A user changes the cell of a small drone through a hatch in its belly, by hand and without losing the cover. The belly is 1 mm thick, from z 43.4 to 44.4 above the feet, with y measured rearward from the body's datum.

The hatch is 27.6 mm wide from y -23.3 to 39, and a slot 11.2 mm wide runs on to y 42.9. At the front, two troughs for 2 mm pins reach out to x ±15.6, with their centre at y -22, z 42.6. Another part closes them from above; its side walls, at x ±13 to ±14, end at z 44.45 and keep the cover from being pushed in. The 20 g cell rests on the cover. Inside, the space between y 37 and 44 is free up to z 58. Two rims beside the slot stand 1.8 mm below the belly. The open cover should lie out of the way against the belly ahead of the hinge. There a switch knob stands 1 mm below the belly at y -31, vents run from y -60 to -42, and from y -73.1 forward the belly is notched for the camera, which stands up to about 2.1 mm below it. Quantity: 100,000 a year.

The cover must hinge, latch and spring in one piece, so it is a single ABS moulding with a 1 mm leaf that lies flush in the belly.

Its 2 mm pins are centred 0.8 mm below the belly's face. This lets the leaf swing through 178° and lie almost flat, until its grip rib touches the belly.

The latch is a strip 1.4 mm thick and about 10 mm wide. It rises from the leaf's rear edge to z 55.4, turns over and comes back down through the slot. The doubled length lets a stiff plastic bend far enough: the catch laps the belly's inner face by 0.8 mm and must clear it at each opening. About 4 N on the tab should free it, which is to be tested.

The tab stands 1.2 mm below the belly, 0.6 mm less than the rims beside it, so a flat surface can't press it open.

The part in FreeCAD (millimetres):

```python
"""Battery door. Hinged at the front."""

import math
import FreeCAD as App
import Part
from FreeCAD import Vector

WALL = 1.0
DRAFT = 1.0
PLAY = 0.1
BELLY = 43.4
FLOOR = BELLY + WALL
BAY_HALF = 13
DOOR_HALF, DOOR_Y, DOOR_PIN_D = 13.6, -22, 2
DOOR_DROP, DOOR_SWING, GRIP_AT = 0.8, 178, 47    # the pins lie below the belly, so that the door folds flat on its grip
DOOR_Z = BELLY - DOOR_DROP
TROUGH_END = DOOR_HALF + 2
LATCH_Y, LATCH_HALF, LATCH_TOP, LATCH_GAP, LATCH_CATCH, LATCH_LEAN = 37.4, 5.3, 55.4, 2.5, 0.8, 1.2
LATCH_T = 1.4
LATCH_TAB = 1.2
HATCH_END = LATCH_Y + 2 * LATCH_T + LATCH_GAP + 0.2


def tan(degrees):
    return math.tan(math.radians(degrees))


def slab(x0, x1, y0, y1, z0, z1):
    return Part.makeBox(abs(x1 - x0), abs(y1 - y0), abs(z1 - z0), Vector(min(x0, x1), min(y0, y1), min(z0, z1)))


def cross_rod(x0, x1, y, z, d):
    return Part.makeCylinder(d / 2, abs(x1 - x0), Vector(min(x0, x1), y, z), Vector(1, 0, 0))


def pad(x0, x1, y0, y1, root, tip, draft=0.6):
    """A drafted rib or block, with these sizes at its tip."""
    grow, up = abs(tip - root) * tan(draft), 1 if tip > root else -1
    w, l = abs(x1 - x0) / 2, abs(y1 - y0) / 2
    wedge = Part.makeWedge(-w - grow, 0, -l - grow, -l, -w, w + grow, abs(tip - root), l + grow, l, w)
    wedge.Placement = App.Placement(Vector((x0 + x1) / 2, (y0 + y1) / 2, root), App.Rotation(Vector(1, 0, 0), 90 * up))
    return wedge


def latch_width():
    return pad(0.3 - LATCH_HALF, LATCH_HALF - 0.3, LATCH_Y - 2, HATCH_END + 3, BELLY - 2, LATCH_TOP + 1, DRAFT)


def polyline(points):
    return Part.makePolygon([Vector(-LATCH_HALF, y, z) for y, z in points])


def arc(points):
    return Part.Arc(*[Vector(-LATCH_HALF, y, z) for y, z in points]).toShape()


leaf, lean, bend, tab = LATCH_Y + LATCH_T + LATCH_GAP, 0.15, LATCH_TOP - 2, BELLY - LATCH_TAB
middle = (LATCH_Y + lean + leaf + LATCH_T - LATCH_LEAN) / 2
outer = [(LATCH_Y + lean, bend), (middle, LATCH_TOP), (leaf + LATCH_T - LATCH_LEAN, bend)]
inner = [(leaf - LATCH_LEAN, bend), (middle, LATCH_TOP - LATCH_T - 0.05), (LATCH_Y + LATCH_T + lean, bend)]
front = polyline([inner[2], (LATCH_Y + LATCH_T, FLOOR), (LATCH_Y, FLOOR), outer[0]])
back = polyline([outer[2], (leaf + LATCH_T - 0.3, FLOOR + 3), (HATCH_END + LATCH_CATCH, FLOOR + 0.7), (HATCH_END + LATCH_CATCH, FLOOR + 1.5 * PLAY),
                 (leaf + LATCH_T, FLOOR), (leaf + LATCH_T, tab), (leaf, tab), inner[0]])
profile = Part.Wire([arc(outer)] + back.Edges + [arc(inner)] + front.Edges)
latch = Part.Face(profile).extrude(Vector(2 * LATCH_HALF, 0, 0))
latch = latch.common(latch_width())

r, ajar = DOOR_PIN_D / 2, math.radians(180 - DOOR_SWING)
grip_h = DOOR_DROP + (DOOR_DROP + GRIP_AT * math.sin(ajar)) / math.cos(ajar)
half = [(BAY_HALF - 0.3, DOOR_Y - r), (BAY_HALF - 0.3, DOOR_Y + r + 0.2), (DOOR_HALF, DOOR_Y + r + 1), (DOOR_HALF, LATCH_Y + LATCH_T)]
outline = half + [(-x, y) for x, y in reversed(half)]
outline.append(outline[0])
door = Part.Face(Part.makePolygon([Vector(x, y, BELLY) for x, y in outline])).extrude(Vector(0, 0, WALL))
for s in (1, -1):
    door = door.fuse(cross_rod(s * (BAY_HALF - 3.3), s * (TROUGH_END - PLAY), DOOR_Y, DOOR_Z, DOOR_PIN_D)).removeSplitter()
    door = door.fuse(slab(s * (BAY_HALF - 3.3), s * (BAY_HALF - 0.3), DOOR_Y - r, DOOR_Y + r, DOOR_Z, BELLY)).removeSplitter()
door = door.fuse(pad(-6, 6, DOOR_Y + GRIP_AT, DOOR_Y + GRIP_AT + WALL, BELLY, BELLY - grip_h, 2)).removeSplitter()
door = door.fuse(latch).removeSplitter()

result = door
Part.show(result)
```
